- Joins the roll gearbox at a robot's forearm to the wrist. Datum: gearbox output face z 0, wrist toward +z.
- Gearbox output: 140 mm disc, entering 5 mm; nine M10 on 116 from 0°, 8 mm pin at 180°.
- Its fixed case has a 200 mm flange from z -46 to -28. The forearm's end face is at z -46. The output seal between disc and case must be kept from dust.
- The axis is set to zero by a gauge with two 6 mm pins, 24 mm apart along the axis. One goes into a radial hole in the forearm at 0°, z -60, the other into this part.
- Wrist: face at z 26, with an 80 mm bore; eight M10 on 176, at 54°, 90°, 126°, 162° and their mirror images; 12 mm pins at 0° and 180°.
- A bearing in that bore has its outer ring's face at z 43; it needs backing against thrust.
- A 38 mm shaft passes through; seal 38 x 52 x 7.
- Peak torque 2,500 N m, bending about 1,800 N m.
- 60 yearly.

Everything here is round about one axis, so it is turned from 6061-T6, which keeps weight off the end of the arm.

The 26 mm body takes both screw circles. The gearbox screws sink 13 mm, so their heads lie under the wrist's face. Each bears on a 20 mm washer: 40 kN on 219 mm² is 183 MPa, which the aluminium stands. Nine of them hold 9 x 40 kN x 0.15 x 58 mm = 3,100 N m by friction, over the 2,500 peak.

A neck just under 80 mm centres the wrist and runs on to z 43, where it backs the bearing's outer ring. The shaft seal sits in a 52 mm recess at the neck's root.

On the other side a skirt, 244 outside and 204 inside, reaches over the case flange with 2 mm clear all round. Packed with grease through two ports, it keeps dust from the output seal.

CAD program (CadQuery, mm):

```python
"""Roll flange."""

import math
import cadquery as cq

LEAD = 0.5  # lead-in chamfer of seats, spigots and shaft ends
PLAY = 0.05  # spigots and running pins are this much under their bores
WASHER_D = 20
ROLL_SEAL = (38, 52, 7)
GEAR_FLANGE, GEAR_SEAT, GEAR_CARRIER = 200, 46, 140
REGISTER = 5
MITRE_BACK = 70  # from the apex
BEARING_D, BEARING_W = 80, 21
ROLL_FACE, WRIST_BACK, CROSS_X = -309, -283, -175
BELL_D = 246
WRIST_FLANGE_D = 208


def radial(r, angle, z=0):
    """A place on a cylinder about z, looking outward."""
    c, s = math.cos(math.radians(angle)), math.sin(math.radians(angle))
    return cq.Plane(origin=(r * c, r * s, z), xDir=(-s, c, 0), normal=(c, s, 0))


POINT = 0.3  # a drill's point, in diameters


def drilled(at, d, depth, tap=0, thread=0):
    """The cutter of a pointed hole, with the wider thread at its mouth."""
    step = [(d / 2, -thread), (tap / 2, -thread)] if tap else []
    cutter = (
        cq.Workplane("XZ")
        .polyline([(0, -depth - POINT * d), (d / 2, -depth), *step, ((tap or d) / 2, 1), (0, 1)])
        .close()
        .revolve(360, (0, 0), (0, 1))
    )
    return cq.Workplane(obj=cutter.val().moved(at.location))


def gauge_hole(at):
    """There is one on each side of every joint. The axis is at zero when the two-pin mastering gauge goes into both"""
    return drilled(at, 6, 10)


def grease_port(at, depth):
    return drilled(at, 9, depth, 10, 11)


ROLL_T, ROLL_GRIP = WRIST_BACK - ROLL_FACE, 13
LARGE_SHOULDER = MITRE_BACK + BEARING_W  # the back of the large mitre gears' bearings, from the apex
NECK_D, NECK_END = BEARING_D, CROSS_X - LARGE_SHOULDER - ROLL_FACE  # the spigot centres the wrist, and takes the mitre gears' thrust from the bearing's outer ring
SKIRT_PORT, SKIRT_DRAIN = radial(BELL_D / 2 - 1, 90, -34), radial(BELL_D / 2 - 2.5, 220, -13)  # the grease that guards the reducer's seal goes in and out here

bottom, top = 2 - GEAR_SEAT, NECK_END - PLAY
skirt_r, rim_r = BELL_D / 2 - 1, WRIST_FLANGE_D / 2 + 3
inner_r, carrier_r = GEAR_FLANGE / 2 + 2, GEAR_CARRIER / 2
neck_r, seal_r = (NECK_D - PLAY) / 2, ROLL_SEAL[1] / 2

# The skirt runs into the cone through an arc
bend_z, bend_r = -22, 40
lean = math.atan2(skirt_r - rim_r, ROLL_T - bend_z)
arc_x, arc_z = skirt_r - bend_r, bend_z - bend_r * math.tan(lean / 2)

flange = (
    cq.Workplane("XZ")
    .moveTo(skirt_r - LEAD, bottom)
    .lineTo(skirt_r, bottom + LEAD)
    .lineTo(skirt_r, arc_z)
    .threePointArc(
        (arc_x + bend_r * math.cos(lean / 2), arc_z + bend_r * math.sin(lean / 2)),
        (arc_x + bend_r * math.cos(lean), arc_z + bend_r * math.sin(lean)),
    )
    .polyline(
        [
            (rim_r + LEAD * math.sin(lean), ROLL_T - LEAD * math.cos(lean)),
            (rim_r - LEAD, ROLL_T),
            (neck_r, ROLL_T),
            (neck_r, top - LEAD),
            (neck_r - LEAD, top),
            (34 + LEAD, top),
            (34, top - LEAD),
            (34, ROLL_T),
            (seal_r + LEAD, ROLL_T),
            (seal_r, ROLL_T - LEAD),
            (seal_r, ROLL_T - 8),
            (21 + LEAD, ROLL_T - 8),
            (21, ROLL_T - 8 - LEAD),
            (21, LEAD),
            (21 + LEAD, 0),
            (carrier_r, 0),
            (carrier_r, -REGISTER + LEAD),
            (carrier_r + LEAD, -REGISTER),
            (inner_r, -REGISTER),
            (inner_r, bottom + LEAD),
            (inner_r + LEAD, bottom),
        ],
        includeCurrent=True,
    )
    .close()
    .revolve(360, (0, 0), (0, 1))
)

# Bolts of the reducer, spot-faced for washers, and of the wrist
joint = cq.Workplane("XY", origin=(0, 0, ROLL_T))
flange = (
    flange.copyWorkplane(joint)
    .polarArray(116 / 2, 0, 360, 9)
    .cboreHole(11, WASHER_D + 2, ROLL_T - ROLL_GRIP)
)
flange = flange.copyWorkplane(joint).polarArray(176 / 2, 54, 252, 8).hole(10)

# Dowels of the reducer and of the wrist
flange = flange.cut(drilled(cq.Plane((-116 / 2, 0, 0), (1, 0, 0), (0, 0, -1)), 8, 12))
for x in (-176 / 2, 176 / 2):
    flange = flange.cut(drilled(cq.Plane((x, 0, ROLL_T), (1, 0, 0), (0, 0, 1)), 12, 16))

flange = (
    flange.cut(gauge_hole(radial(skirt_r, 0, 10 - GEAR_SEAT)))
    .cut(grease_port(SKIRT_PORT, 21))
    .cut(grease_port(SKIRT_DRAIN, 19))
)

result = flange
```
